One of two journals on which a robot's wrist tilts by ±120°. A drive shaft runs through it. Distances are from the wrist centre, outward along the tilt axis.
- Wrist housing, iron: a 40 mm bore that opens at 31 mm. Two M5 cone-point screws enter it crosswise at 26 mm, from opposite sides.
- Tilt bearing, 40 × 52 mm: 40 to 47 mm. A lip seal for 40 mm runs from 34 to 38 mm.
- Drive shaft: two ball bearings, 32 mm outside, from 26.5 to 44.5 mm. Beyond them a 26 mm hub turns, and from 49 mm its gear wheel, 108 mm across.
- A bevel gear's back, 39 mm across, ends at 22 mm.
- The bevel gear pushes outward with about 600 N at peak.
- The part goes in from outside, through the tilt bearing's place, at any angle of turn.
- In oil; 1,500 a year.

The room between the 32 mm bearings inside and the 40 mm one outside leaves a sleeve with a 4 mm wall. I turn it from 42CrMo4 and grind it inside and out, so that both sets of bearings run true to each other.

It starts at 22.6 mm, just behind the bevel gear. An inner lip at 44.5 mm, with a 28 mm hole, stops the drive shaft's bearings and lets the hub turn with 1 mm all round. A 45 mm collar outside, from 47 mm, holds the tilt bearing's inner ring.

The outside is 39.98 mm, so the sleeve slides into the 40 mm bore and is bonded there. Against the 600 N, a groove 4 mm wide and 37 mm across runs all round. The screws' cones bear on its inner edge and block the way out. Since the groove is a full ring, the sleeve's angle doesn't matter. Under it 2.5 mm of wall remain.

On the way in, the groove passes the lip seal. The lip, about 0.8 mm under size when free, drops into the groove and then meets its outer edge. Left square, that edge would stand 0.4 mm above the lip, and could cut it and let oil out. So the edge has a slope, 0.75 mm deep and 1.3 mm long, which starts some 0.35 mm below the lip and lifts it at 30°. I have the slope polished after the grinding, so that no burr is left at its top. It rises within the groove's width, from 27.2 to 28.5 mm. At its foot the screws' cones reach only to 26.7 mm, so they don't touch it. Cut outward instead, it would eat into the last 2.5 mm of bonded seat at the housing's mouth, which carry the tilt bearing's load and keep the oil in.

The model, in CadQuery:

```python
"""Trunnion."""

import cadquery as cq

LEAD_IN = 0.5
K5 = 0.01
BOND = 0.02  # play for retaining compound, where no anvil could back a bearing's ring for the press
POCKET_FLOOR = 47
TRUNNION_START = 22.6
TRUNNION_OUTSIDE = [(40 - BOND, POCKET_FLOOR), (45, 48.5)]  # diameter, to z
TRUNNION_INSIDE = [(32 - K5, 44.5), (28, 48.5)]
TRUNNION_GROOVE = (37, 24.5, 4)  # diameter, from z, width
SEAL_SLOPE = (0.75, 1.3)  # depth, length; it lifts the seal's lip out of the groove, and is polished after grinding


def spun(points):
    """A solid of revolution through (radius, z)."""
    return cq.Workplane("XZ").polyline(points).close().revolve(360, (0, 0), (0, 1))


def turned(start, outside, inside):
    """A stepped sleeve with a flange on top, with a lead-in on each edge that stands out."""
    (body, shoulder), (flange, top) = outside
    (bore, ledge), (mouth, _) = inside
    return spun([
        (body / 2 - LEAD_IN, start),
        (body / 2, start + LEAD_IN),
        (body / 2, shoulder),
        (flange / 2 - LEAD_IN, shoulder),
        (flange / 2, shoulder + LEAD_IN),
        (flange / 2, top - LEAD_IN),
        (flange / 2 - LEAD_IN, top),
        (mouth / 2 + LEAD_IN, top),
        (mouth / 2, top - LEAD_IN),
        (mouth / 2, ledge + LEAD_IN),
        (mouth / 2 + LEAD_IN, ledge),
        (bore / 2, ledge),
        (bore / 2, start + LEAD_IN),
        (bore / 2 + LEAD_IN, start),
    ])


def groove(d, start, width, outside, deep, long):
    """A groove whose far edge slopes up to the outside diameter, within the groove's width."""
    r, end = outside / 2, start + width
    return spun([(d / 2, start), (r + deep, start), (r + deep, end + long), (r - deep, end - long), (d / 2, end - long)])


sleeve = turned(TRUNNION_START, TRUNNION_OUTSIDE, TRUNNION_INSIDE)
sleeve = sleeve.cut(groove(*TRUNNION_GROOVE, TRUNNION_OUTSIDE[0][0], *SEAL_SLOPE))

result = sleeve
```
